Two fluorescent tubes light a safety cabinet from in front of its sliding window, and a bracket at each end must hold their twin lamp holder while the window's hanger passes behind it. Sizes count from the cabinet's middle and forward from the face of the front flange, which extends to 685 mm: the holder, 28 mm deep and 68 mm high, has its back at 614 mm, is centred 58 mm forward and takes two M3 screws 16 mm apart, one above the other. The hanger sweeps up and down out to 654.5 mm and 25 mm forward, the window track's foot ends at 659 mm, and a cover panel begins 80 mm forward. Each bracket carries 220 g, and 800 are made a year.

The holder sits inboard of the only place to fix it, with a moving hanger between, so the bracket has to step round. Three bends in one strip do this. A 22 mm foot is welded to the flange, a leg stands 33 mm forward, an arm runs 48 mm inward, and a last leg turns forward to carry the holder.

The leg clears the track's foot by 3 mm and the hanger's end by 7.5. The arm passes 8 mm in front of the hanger. The last leg ends 74 mm forward, behind the cover panel.

The load is only 0.22 x 9.81 = 2.2 N, so the holder sets the width: 80 mm gives its 68 mm body a full seat. Two 3.4 mm holes take the M3 screws. They lie evenly about the middle, so the same bracket turned over fits the other side.

It is 1.5 mm 304, laser cut and bent, because it is welded to a stainless liner and passivated with it.

The model, in CadQuery:

```python
"""Lamp bracket. From the liner's front flange it reaches round the sash's hanger to a lamp holder."""

import cadquery as cq

SIDES = (-1, 1)
T = 1.5
LAMP_LENGTH = 1199
TRACK_FOOT = 659
LAMP_N = -58
LAMP_PITCH = 40
HOLDER = 14
BRACKET_N = -33

LAMP_X = LAMP_LENGTH / 2 + 0.5 + HOLDER
LAMP_SCREWS = [(0, side * 8) for side in SIDES]

x = TRACK_FOOT + 3
bracket = (
    cq.Workplane("XY")
    .moveTo(x + 22, 0)
    .lineTo(x + 2 * T, 0)
    .tangentArcPoint((-2 * T, -2 * T))
    .lineTo(x, BRACKET_N + T)
    .tangentArcPoint((-T, -T))
    .lineTo(LAMP_X + 2 * T, BRACKET_N)
    .tangentArcPoint((-2 * T, -2 * T))
    .lineTo(LAMP_X, LAMP_N - 16)
    .lineTo(LAMP_X + T, LAMP_N - 16)
    .lineTo(LAMP_X + T, BRACKET_N - 2 * T)
    .tangentArcPoint((T, T))
    .lineTo(x - T, BRACKET_N - T)
    .tangentArcPoint((2 * T, 2 * T))
    .lineTo(x + T, -2 * T)
    .tangentArcPoint((T, T))
    .lineTo(x + 22, -T)
    .close()
    .extrude(LAMP_PITCH, both=True)
)
bracket = (
    bracket.copyWorkplane(cq.Workplane("YZ", origin=(LAMP_X + T, LAMP_N, 0)))
    .pushPoints(LAMP_SCREWS)
    .hole(3.4, 5)
)

result = bracket
```
